- Job: the hand knob that sets cutting speed, turned through 280° with gloves on.
- Datum: the knob's lower end, z = 0.
- Shaft: 9.95 mm, reaching up to 24.4 mm, with a 3 mm cross hole at 17.4 mm.
- Pointer: a separate piece with an 18 mm bore. It surrounds the knob's stem from below z = 0 up to 25.4 mm and turns with it. One 3 mm pin, 26 mm long, goes through pointer, knob and shaft.
- Wave spring: 11 mm inside, 15 mm outside. It pushes up on the knob's lower end with 80 N, and its friction holds the setting.
- Turning effort: about 0.25 N m.
- Surroundings: spatter, dust, -10 to 40 °C.
- Needed: 2,000 a year.

Gloves ask for a large, ribbed grip, and the pointer below asks for a slim stem. Zinc die casting gives both in one shot, with a surface good enough to chrome.

The grip is 46 mm across and 11 mm high, with eight finger flutes 3 mm deep. It starts at 25.4 mm, right above the pointer. At a radius of 23 mm, 0.25 N m takes about 11 N from the fingers. The grip is hollow from below, with a 2.5 mm top, so that it doesn't sink or waste metal.

The stem tapers from about 17.9 mm at the pointer's top to 17 mm at its foot. That is draft for the mould, and it slips into the 18 mm bore. The foot covers the whole 15 mm spring.

Only the fits are machined: a 10 mm hole reamed 26 mm deep, deeper than the shaft reaches, and the 3 mm cross hole.

The part in build123d (millimetres):

```python
"""Speed knob."""

from collections import namedtuple
from math import cos, radians, sin, tan
from build123d import *

O, UP, DOWN = (0, 0, 0), (0, 0, 1), (0, 0, -1)
NEAR = (0, -1, 0)
COARSE = {3: 0.5, 4: 0.7, 5: 0.8, 6: 1, 8: 1.25}
Bore = namedtuple("Bore", "at way d depth kind through edge pitch", defaults=("drill", False, 0, 0))


def polar(radius, angle, z=0):
    return (radius * cos(radians(angle)), radius * sin(radians(angle)), z)


def on(at, way=UP, x=None):
    """The place whose z axis runs from a point along a way."""
    return Location(Plane(origin=at, z_dir=way, x_dir=x))


draft_angle = 1.5
knob_d, knob_top, knob_head, knob_flutes, knob_foot, knob_pin_z = 46, 194, 11, 8, 157.6, 175
knob_holes = [Bore(O, UP, 10, 26, "ream", edge=0.4), Bore((0, 9, knob_pin_z - knob_foot), NEAR, 3, 18, through=True)]


def half_section(outline, bore=None):
    """The sketch that a turned shape is revolved from; both lists are (diameter, z) with z rising."""
    (_, low), (_, high) = outline[0], outline[-1]
    inside = list(bore or [(0, low), (0, high)])
    if inside[0][1] > low + 1e-6:
        inside = [(0, low), (0, inside[0][1])] + inside
    if inside[-1][1] < high - 1e-6:
        inside += [(0, inside[-1][1]), (0, high)]
    points = list(dict.fromkeys((round(d / 2, 5), round(z, 5)) for d, z in outline + inside[::-1]))
    with BuildSketch(Plane.XZ, mode=Mode.PRIVATE) as section:
        Polygon(*points, align=None)
    return section.sketch


def spin(outline, bore=None, at=O, way=UP, mode=Mode.ADD):
    revolve(on(at, way) * half_section(outline, bore), Axis(at, way), mode=mode)


def taper(d, length, angle=draft_angle):
    return d - 2 * length * tan(radians(angle))


def boss(at, way, d, length, mode=Mode.ADD, angle=draft_angle):
    """A cast boss or cored hole, d across at its root."""
    spin([(d, 0), (taper(d, length, angle), length)], at=at, way=way, mode=mode)


def pitch_of(hole):
    return hole.pitch or COARSE[hole.d]


def pilot_of(hole):
    """Diameter and depth of the drill that goes first."""
    if hole.kind == "tap":
        return round(hole.d - pitch_of(hole) - 0.001, 1), hole.depth + (0 if hole.through else 3 * pitch_of(hole))
    if hole.kind == "ream":
        return round(hole.d - (0.1 if hole.d <= 6 else 0.2 if hole.d <= 13 else 0.5), 1), hole.depth + (0 if hole.through else 0.8)
    return hole.d, hole.depth


def cut_holes(holes):
    for hole in holes:
        d, depth = pilot_of(hole)
        outline = [(hole.d + 2 * hole.edge, 0), (hole.d, hole.edge), (hole.d, hole.depth)]
        if not hole.through and hole.kind not in ("flat", "bore"):
            outline += [(hole.d, depth) if hole.kind == "ream" else (d, hole.depth), (d, depth), (0, depth + 0.3 * d)]
        spin(outline, at=hole.at, way=hole.way, mode=Mode.SUBTRACT)


def fluted(d, flutes, flute_d, flute_depth, z, height):
    """A knob's rim with its finger flutes, drafted away from z."""
    way = UP if height > 0 else DOWN
    end = taper(d, abs(height), 2)
    spin([(d, 0), (end, abs(height) - 1), (end - 2, abs(height))], at=(0, 0, z), way=way)
    for k in range(flutes):
        boss(polar((d + flute_d) / 2 - flute_depth, 360 * (k + 0.5) / flutes, z), way, flute_d, abs(height), Mode.SUBTRACT, -2)


cast = False

height = knob_top - knob_foot
with BuildPart() as knob:
    fluted(knob_d, knob_flutes, 20, 3, height - knob_head, knob_head)
    boss((0, 0, height - knob_head), UP, knob_d - 11, knob_head - 2.5, Mode.SUBTRACT, 3)
    boss((0, 0, height - 2), DOWN, 18.2, height - 2, angle=1)
    boss(O, UP, 9.3, height - 3.5, Mode.SUBTRACT, 1.2)
    if not cast:
        cut_holes(knob_holes)

result = knob.part
```
